- Level member of a support arm that holds an operator's screen beside a machine.
- It joins two bought elbows whose upright axes are 912.3 mm apart. Each elbow has a socket with a 48.5 mm bore. Its floor is 45 mm from the upright axis and its mouth 90 mm.
- Three M8 set screws per socket, 14 mm inside the mouth, press on this member.
- One 6 mm data cable runs inside.
- Screen, drop tube and elbow hang on the far end: 80 N. An operator may lean on the screen with another 200 N.
- The screen should not visibly sag.
- Splashes, wiped daily; the outside will be painted.
- 25 a year.

The sockets ask for standard 48.3 mm tube. Sawn to 822.3 mm, it reaches both socket floors, with 45 mm held at each end.

The wall is the free choice, and 3.2 mm suits both load and set screws. At the mouth of the first socket, 280 N act 822 mm out; with the tube's own weight that is about 242 N m. A section modulus of 4,800 mm³ gives 50 MPa. Under the screen's weight alone the tube bends 80 x 822³ / (3 x 193,000 x 116,000) = 0.7 mm, which nobody sees.

Stainless 304 does not rust where the screws bite or where paint is knocked off. The ends stay unpainted, because a coat could jam in the 0.2 mm of play. The 41.9 mm bore leaves the cable ample room. No holes are needed, so two saw cuts make the part.

CAD program (FreeCAD, mm):

```python
"""Arm boom. Drawn upright, along z about its middle; in use it lies level."""

import math
import FreeCAD as App
import Part
from FreeCAD import Vector

ARM_D = 48.3
ARM_WALL = 3.2
ARM_ROOT = (130, 720)
ELBOW_SEAT = 45
SCREEN_X = 785
SCREEN_TUBE_Y = 85

ARM_REACH = math.dist(ARM_ROOT, (SCREEN_X, SCREEN_TUBE_Y))
length = ARM_REACH - 2 * ELBOW_SEAT

base = Vector(0, 0, -length / 2)
outside = Part.makeCylinder(ARM_D / 2, length, base)
bore = Part.makeCylinder(ARM_D / 2 - ARM_WALL, length, base)

result = outside.cut(bore)
Part.show(result)
```
